- Left upright of a fixed bridge; it also leads cables from the base to the beam and to a pressure box.
- Datum: lower front corner of the face that lies on the base.
- Base side, 103 high: M8 bolts at 17 and 53 back, 16 and 75 up; 6 mm dowels at 35 back, 14 and 81 up; cable opening 14 x 30 at 73.5 back, 49 up, with a rubber sleeve 1 thick that leaves 12 x 28 free and reaches 4 into the column.
- On top, at 350: a beam block, 27 x 95, with M6 screws at 9, 25, 45 and 61 back and 4 mm dowels at 17 and 53, all 15 out from the datum's face. The block's cable way, open below, is 12 wide at 73.5 back and reaches from 0 to 20 out.
- Pressure box, about 2 kg, on the outer side: M4 screws into the front face at 138, 218 and 298 up, M3 at the same heights behind, all 15 out; cable opening 14 x 30 at 73.5 back, 115 up, with a sleeve of the same section, also 4 into the column.
- Load: 10 kg from above, 16 N sideways at the top, with as little sway as possible.
- 300 a year.

Bolts, threads and cables all run along or across one constant section, so the column is a hollow 6063 extrusion, 30 x 95, sawn and milled to 350.

A spine 13 thick runs up the middle of the front part. It carries the M6 threads in the top end, and the M8 heads are sunk 8.5 to bear on it, so the bolts do not crush the 3 mm walls. Behind it a duct of 24 x 24.5 takes the cables, which enter through a slot in the inner wall and leave through one in the outer wall or at the open top.

The second moment sideways is about 129,000 mm⁴. With rigid ends and 275 free above the upper bolts, 16 N moves the top 16 × 275³ / (12 × 69,000 × 129,000) = 0.003.

Dowel holes in foot and top set the position, and the bolts only clamp. The box's threads go into the spine's front edge and the rear wall.

CAD program (FreeCAD, mm):

```python
"""Left column, drawn at its place in the robot: the brief's datum is at x = -280, y = 335, z = 22; out is -x, back is +y, up is +z."""

import FreeCAD as App
import Part
from FreeCAD import Vector
from math import radians, tan

PX = Vector(1, 0, 0)
NX = Vector(-1, 0, 0)
PY = Vector(0, 1, 0)
NY = Vector(0, -1, 0)
PZ = Vector(0, 0, 1)
NZ = Vector(0, 0, -1)
BOTH = -1, 1
PITCH = {3: 0.5, 4: 0.7, 5: 0.8, 6: 1, 8: 1.25}
TAP_DRILL = {3: 2.5, 4: 3.3, 5: 4.2, 6: 5, 8: 6.8}
CLEARANCE = {3: 3.4, 4: 4.5, 5: 5.5, 6: 6.6, 8: 9}
COUNTERBORE = {3: 6, 4: 7.5, 5: 9.5, 6: 11, 8: 14}
DOWEL_D = 4
DOWEL_SEAT = 5.5
REAMER_ROOM = 0.6
FOOT_H, FLOOR_T = 20, 2
BASE_Z = FOOT_H + FLOOR_T
BASE_X = 280
SIDE_BOLT_Z = (38, 97)
COLUMN_W, COLUMN_D, COLUMN_Y, COLUMN_WALL, COLUMN_SPINE = 30, 95, 335, 3, 13
OUTER_X, COLUMN_MID, COLUMN_BACK = BASE_X + COLUMN_W, BASE_X + COLUMN_W / 2, COLUMN_Y + COLUMN_D
COLUMN_PORTS, COLUMN_BOLTS, DUCT_Y = (344, 360, 380, 396), (352, 388), (402.5, 414.5)
COLUMN_WEB, COLUMN_DOWEL_Z = sum(COLUMN_BOLTS) / 2, (36, 103)
DUCT_W, DUCT_MID = DUCT_Y[1] - DUCT_Y[0], sum(DUCT_Y) / 2
DUCT_SLOT, BASE_SLOT_Z, BOX_SLOT_Z = 28, 71, 137
SLEEVE_WALL = 1
SLEEVE_SEAT = 4
BEAM_Z = 372
BOX_SCREW_Z = (160, 240, 320)


def rod(d, z0, z1, at, way, d1=None):
    """Cylinders, or cones that end at d1, from z0 to z1 along a way from each point."""
    if d1 is None:
        return [Part.makeCylinder(d / 2, z1 - z0, p + way * z0, way) for p in at]
    return [Part.makeCone(d / 2, d1 / 2, z1 - z0, p + way * z0, way) for p in at]


def pad(face, start, end, way=PZ):
    """A face extruded between two values of the coordinate that is square to its plane."""
    return face.translated(way * start).extrude(way * (end - start))


def window(x0, x1, y0, y1, r):
    """A rectangle with rounded corners."""
    x0, x1 = sorted((x0, x1))
    return Part.Face(Part.Wire([
        Part.makeLine(Vector(x0 + r, y0, 0), Vector(x1 - r, y0, 0)),
        Part.makeCircle(r, Vector(x1 - r, y0 + r, 0), PZ, 270, 360),
        Part.makeLine(Vector(x1, y0 + r, 0), Vector(x1, y1 - r, 0)),
        Part.makeCircle(r, Vector(x1 - r, y1 - r, 0), PZ, 0, 90),
        Part.makeLine(Vector(x1 - r, y1, 0), Vector(x0 + r, y1, 0)),
        Part.makeCircle(r, Vector(x0 + r, y1 - r, 0), PZ, 90, 180),
        Part.makeLine(Vector(x0, y1 - r, 0), Vector(x0, y0 + r, 0)),
        Part.makeCircle(r, Vector(x0 + r, y0 + r, 0), PZ, 180, 270),
    ]))


def drill(kind, size, at, way, depth, sink=0):
    """The tools that cut a row of holes."""
    d = CLEARANCE[size] if kind == "counterbored" else size
    tools = rod(d, 0, depth, at, way)
    if kind == "counterbored":
        tools += rod(COUNTERBORE[size], 0, sink, at, way)
    if kind == "doweled":
        tools += rod(d + 0.8, 0, 0.4, at, way, d)
        d, end = d - 0.2, depth + REAMER_ROOM
        tools += rod(d, 0, end, at, way)
        tools += rod(d, end, end + d / 2 / tan(radians(59)), at, way, 0)
    if kind == "blind":
        tools += rod(TAP_DRILL[size], depth, depth + 3 * PITCH[size], at, way)
    return tools


def duct_slot(z):
    w, h = DUCT_W + 2 * SLEEVE_WALL, DUCT_SLOT + 2 * SLEEVE_WALL
    slot = window(DUCT_MID - w / 2, DUCT_MID + w / 2, z - h / 2, z + h / 2, 4.5 + SLEEVE_WALL)
    # from the XY plane to the YZ plane
    slot.Placement = App.Placement(Vector(0, 0, 0), App.Rotation(Vector(1, 1, 1), 120))
    return slot


x, cell, web = -COLUMN_MID, COLUMN_W / 2 - COLUMN_WALL, COLUMN_WEB
column = pad(window(-OUTER_X, -BASE_X, COLUMN_Y, COLUMN_BACK, 1.5), BASE_Z, BEAM_Z)

openings = []
for s in BOTH:
    edge = x + s * COLUMN_W / 2
    for y in (COLUMN_Y + 13, COLUMN_BACK - 13):
        openings.append(window(edge - 0.6, edge + 0.6, y - 0.6, y + 0.6, 0.3))
for s in BOTH:  # cells
    for y0, y1 in ((COLUMN_Y + COLUMN_WALL, web - COLUMN_WALL / 2), (web + COLUMN_WALL / 2, DUCT_Y[0] - COLUMN_WALL)):
        openings.append(window(x + s * COLUMN_SPINE / 2, x + s * cell, y0, y1, 1))
openings.append(window(x - cell, x + cell, DUCT_Y[0], COLUMN_BACK - COLUMN_WALL, 1))  # cable duct
tools = [pad(opening, BASE_Z, BEAM_Z) for opening in openings]

# cable ways to the base and to the pressure box
tools.append(pad(duct_slot(BASE_SLOT_Z), -BASE_X - SLEEVE_SEAT, -BASE_X, PX))
tools.append(pad(duct_slot(BOX_SLOT_Z), -OUTER_X, SLEEVE_SEAT - OUTER_X, PX))

# column fixing and dowels
tools += drill("counterbored", 8, [Vector(-OUTER_X, y, z) for z in SIDE_BOLT_Z for y in COLUMN_BOLTS], PX, COLUMN_W, (COLUMN_W - COLUMN_SPINE) / 2)
tools += drill("doweled", 6, [Vector(-BASE_X, COLUMN_WEB, z) for z in COLUMN_DOWEL_Z], NX, 18)

# block fixing and dowels
tools += drill("blind", 6, [Vector(x, y, BEAM_Z) for y in COLUMN_PORTS], NZ, 17)
tools += drill("doweled", DOWEL_D, [Vector(x, y, BEAM_Z) for y in COLUMN_BOLTS], NZ, DOWEL_SEAT)

# box fixing and stay
tools += drill("blind", 4, [Vector(x, COLUMN_Y, z) for z in BOX_SCREW_Z], PY, 7)
tools += drill("tapped", 3, [Vector(x, COLUMN_BACK, z) for z in BOX_SCREW_Z], NY, COLUMN_WALL)

for tool in tools:
    column = column.cut(tool)

result = column.removeSplitter()
Part.show(result)
```
